Standing on the middle of a copper plate 108 mm long, this block of fins carries most of the heat of a 205 W processor, whose lid lies centred under the plate and is 50 mm wide, into air that flows along the plate's length. Springs at both sides leave 59.5 mm of width, smaller blocks of fins before and behind the springs leave 55.8 mm, and the server's cover is 23 mm above the plate. About 8 l/s is expected through the block, it is soldered down over its whole foot, and 30,000 are needed a year.

Thin, close fins give the most surface in so little height. An extrusion cannot reach this pitch at this height, so the block is zipped from soft aluminium strip 0.3 mm thick.

There are 32 fins at 1.7 mm pitch, which makes it 53 mm wide: a little more than the processor's lid, 3 mm clear of each spring and 1.4 mm clear of the smaller blocks. It is 108 mm long, like the plate, and 22.3 mm high, under the cover. The 31 gaps of 1.4 mm give about 0.14 m² of fin surface and 940 mm² of passage, so 8 l/s moves at about 8.5 m/s.

Folded flanges close the channels above and below. The lower ones form the foot for soldering, and the upper ones keep air from leaving over the top. Nickel plating lets the aluminium take solder. The top edge steps down in two cross bands, by 1.5 mm at each middle and 1 mm in narrow notches beside it, which have no flange and stay open. The upright ends of the 1.5 mm steps are open too, 1.2 mm high, so some air can leave there and at the notches.

The part in CadQuery (millimetres):

```python
"""Fin stack."""

import cadquery as cq

SINK_L = 108
FIN_H = 22.3
FIN_T = 0.3
FIN_PITCH = 1.7
FIN_FLANGE_L = 2
FINS = 32
SIDE_FIN_Y = 24.75
FRONT_TOP = {2: 1.5, 11.25: 0, 12.75: 1, SINK_L: 0}  # steps in the fins' top edge; reach from a cross band's middle: depth


def fin_top(length, top):
    """The level runs of a fin's top edge: from, to, height. A fin has two cross bands."""
    bands = (-SIDE_FIN_Y, SIDE_FIN_Y)
    steps = [y + way * reach for y in bands for way in (-1, 1) for reach in top]
    ys = sorted([-length / 2, length / 2, *(y for y in steps if abs(y) < length / 2)])
    runs = []
    for a, b in zip(ys, ys[1:]):
        distance = min(abs((a + b) / 2 - y) for y in bands)
        depth = next(depth for reach, depth in top.items() if distance < reach)
        runs.append((a, b, FIN_H - depth))
    return runs


width, gap = (FINS - 1) * FIN_PITCH + FIN_T, FIN_PITCH - FIN_T
edge = [(y, h, y1 - y0 > FIN_FLANGE_L) for y0, y1, h in fin_top(SINK_L, FRONT_TOP) for y in (y0, y1)][::-1]
fin, channel = (
    [(-SINK_L / 2, t), (SINK_L / 2, t), *[(y, h - t * flanged) for y, h, flanged in edge]]
    for t in (0, FIN_T)
)

body = cq.Workplane("YZ", origin=(-width / 2, 0, 0)).polyline(fin).close().extrude(width)
passage = cq.Workplane("YZ", origin=(-gap / 2, 0, 0)).polyline(channel).close().extrude(gap).val()
passages = (
    cq.Workplane("XY")
    .rarray(FIN_PITCH, 1, FINS - 1, 1)
    .eachpoint(lambda loc: passage.moved(loc))
)

result = body.cut(passages)
```
